In a vehicle's deck lift, a crank pushes a front cross shaft, and a rear cross shaft must follow it. One of these parts at each side ties the shafts together and keeps them parallel.

- Shafts: 275 mm apart, each with a ground seat of 24.04 mm, 15.5 mm long, beside a 30 mm shoulder. The next moving link begins 0.5 mm beyond the seat.
- Load: up to 7 kN of compression in each part, when the payload sits off centre.
- Below, a motor's top lies 18 mm under the front shaft's axis, from 188 to 240 mm behind it. This holds with the lift down, its lowest position.
- On uneven floor the rear shaft sinks up to 12 mm against the front one.
- No play is allowed at the shafts.
- Yearly need: 600.

The motor decides the shape. A straight bar with a 22 mm waist would pass 7 mm over it on level floor. When the rear shaft sinks 12 mm, the bar comes down about 10 mm over the motor's far edge and would hit it. So the waist runs 8 mm above the line of the shafts, which leaves about 4 mm.

The bow costs little. 7 kN at 8 mm gives 56 N m, or 46 MPa in the 15 x 22 mm section, plus 21 MPa of plain compression. S355 plate is far from its limit.

The outline is cut from 15 mm plate, which just fits the seats. The two eyes are then bored to 24 mm, so the shafts press in with 0.04 mm and there is no play. Eyes of 19 mm radius leave 7 mm of wall round the bore to hold the press fit, and a small countersink leads the shaft in. Zinc plating protects the plate.

The part in CadQuery (millimetres):

```python
"""Coupling link."""

import math
import cadquery as cq

LINK_T = 15
LINK_R = 18
PIVOT_X = (-150, 125)
KNEE_SEAT_D = 24
COUPLER_BOW = (36, 8)

length, (x, up) = PIVOT_X[1] - PIVOT_X[0], COUPLER_BOW
radius = LINK_R + 1
waist = 22
bend_r = 60

# Two eyes, and a waist that runs by way of the bow's points.
half = waist / 2
slope = math.atan2(up, x)
dx, dy = half * math.sin(slope), half * math.cos(slope)
miter = half * math.tan(slope / 2)

bar = (
    cq.Workplane("XY")
    .polyline([
        (dx, -dy),
        (x + miter, up - half),
        (length - x - miter, up - half),
        (length - dx, -dy),
        (length + dx, dy),
        (length - x + miter, up + half),
        (x - miter, up + half),
        (-dx, dy),
    ])
    .close()
    .extrude(LINK_T)
)


def at_bend(edge, above):
    c = edge.Center()
    return x / 2 < c.x < length - x / 2 and (c.y > up) == above


bar = bar.edges("|Z").filter(lambda e: at_bend(e, True)).fillet(bend_r + half)
bar = bar.edges("|Z").filter(lambda e: at_bend(e, False)).fillet(bend_r - half)

eyes = (
    cq.Workplane("XY")
    .pushPoints([(0, 0), (length, 0)])
    .circle(radius)
    .extrude(LINK_T)
)


def at_eye(edge):
    c = edge.Center()
    return 0 < c.x < length and abs(math.hypot(min(c.x, length - c.x), c.y) - radius) < 0.01


result = (
    bar.union(eyes)
    .edges("|Z")
    .filter(at_eye)
    .fillet(12)
    .faces(">Z")
    .workplane(origin=(0, 0, LINK_T))
    .pushPoints([(0, 0), (length, 0)])
    .cskHole(KNEE_SEAT_D, KNEE_SEAT_D + 1.2, 90)
)
```
